A 38 kVA alternator loses 4 kW as heat, and a fan on its own shaft, at 1,500 rpm, must draw 0.074 m³/s of air along the windings and throw it out through side windows in a casing of 378 bore. Measured along the shaft from the coupling hub's rear face, the fan's seat runs from 0 to a shoulder at 44, is 55.08 across and has a key 16 wide and 4 proud; the air arrives through a 206 eye in a fixed baffle whose face lies at 68, and the windows span 15 to 63. Coupling screws with 18 washers on a 333.4 circle must pass the fan's rim during assembly, the air leaves at up to 85 °C, and 1,200 are made a year.

Air comes in along the shaft and leaves sideways, which is the work of a radial fan: a disc with 11 straight blades facing the eye. It is gravity die-cast in A356, light on the rotor, with only bore, keyway and hub faces machined.

The rim is 300 across. The screws' washers reach in to a radius of 166.7 - 9 = 157.7, so they pass with 7.7 to spare. The blades end 3 before the baffle, which covers their outer part, so little air slips back.

Blades taper by 1.25° a side to leave the die. The disc thickens from 5 at the rim to 11 at the hub, so metal poured at the hub can feed it. A 46 g blade pulls outward with 0.046 x 157² x 0.115 = 130 N, about 1 MPa at its root.

The hub fills the 44 between coupling and shoulder. Its 55 bore is shrunk on by 0.08; warming by 65 K loosens it by 55 x 11e-6 x 65 = 0.04, and the key carries the drive.

The model, in build123d:

```python
"""Alternator fan. x runs along the shaft toward the baffle; the coupling hub's rear face, from which the brief measures, lies at x = 18."""

from build123d import *

DISC_X = -39.6
DISC_T = 1.5
HUB_X = (DISC_X + 2 * DISC_T, 18)
HUB_D = 118
HUB_NECK = 90
DRIVE_D = 55
SHOULDER_X = 62
KEY_W = 16
KEYWAY_DEPTH = 4.3
BLOWER_D, BLOWER_X, BLOWER_BLADES = 300, (20, 25, 83), 11  # its disc's two faces, its blades' tips
BLOWER_ROOT, BLADE_SIZE, BLADE_R = 11, (64, 6), 115  # the disc thickens toward the hub, which feeds it
FRAME_X = (100, 480)
X, Y, Z = Vector(1, 0, 0), Vector(0, 1, 0), Vector(0, 0, 1)
CUT = Mode.SUBTRACT


def facing(at, way):
    """A place whose z points along way."""
    return Plane(origin=at, z_dir=way).location


def centred(size, mid=0):
    return mid - size / 2, mid + size / 2


def grown(span, by):
    return span[0] - by, span[1] + by


def across(axis, at):
    """The sketch plane square to an axis: (y, z) across X, (x, z) across Y, (x, y) across Z."""
    return Plane.YZ.offset(at) if axis == X else Plane.XZ.offset(-at) if axis == Y else Plane.XY.offset(at)


def block(xs, ys, zs, r=0, along=None, mode=Mode.ADD):
    """A box between limits, with its edges (or those along one axis) rounded."""
    spans = (xs, ys, zs)
    with BuildPart(mode=Mode.PRIVATE) as box:
        with Locations(Vector(*(sum(span) / 2 for span in spans))):
            Box(*(abs(b - a) for a, b in spans))
        if r:
            fillet(box.edges().filter_by(along) if along else box.edges(), r)
    add(box.part, mode=mode)


def turned(profile, at=(0, 0, 0), way=Z, mode=Mode.ADD):
    """A profile of (radius, length) revolved about way."""
    section = facing(at, way) * Face(Wire.make_polygon([(r, 0, h) for r, h in profile]))
    revolve(section, Axis(at, way), mode=mode)


def keyway(span, bore):
    block(span, centred(KEY_W), (0, bore / 2 + KEYWAY_DEPTH), mode=CUT)


def blower(hub):
    """A disc with radial blades, on a hub that spans these limits."""
    front, back, tips = BLOWER_X
    rim, root = BLOWER_D / 2, front + BLOWER_ROOT
    with BuildPart() as casting:
        turned([(0, hub[0]), (42, hub[0]), (50, front), (rim, front), (rim - 0.2, back), (42, root), (40, hub[1]), (0, hub[1])], way=X)
        fillet([edge for edge in casting.edges().filter_by(GeomType.CIRCLE) if edge.radius < rim / 2 and front - 1 < edge.arc_center.X < root + 1], 6)
        with BuildSketch(across(X, back)):
            with PolarLocations(BLADE_R, BLOWER_BLADES):
                RectangleRounded(*BLADE_SIZE, 2.5)
        extrude(amount=tips - back, taper=1.25)
        fillet(casting.edges(Select.NEW), 2)
    return casting.part


casting = blower(grown((HUB_X[1], SHOULDER_X), 2))
with BuildPart() as fan:
    add(casting)
    block((HUB_X[1], HUB_X[0]), centred(HUB_D), centred(HUB_D), mode=CUT)  # the hub's faces are turned
    block((SHOULDER_X, FRAME_X[0]), centred(HUB_NECK), centred(HUB_NECK), mode=CUT)
    turned([(0, HUB_X[1]), (DRIVE_D / 2, HUB_X[1]), (DRIVE_D / 2, SHOULDER_X - 2), (DRIVE_D / 2 + 1, SHOULDER_X), (0, SHOULDER_X)], way=X, mode=CUT)
    keyway((HUB_X[1], SHOULDER_X), DRIVE_D)

result = fan.part
```
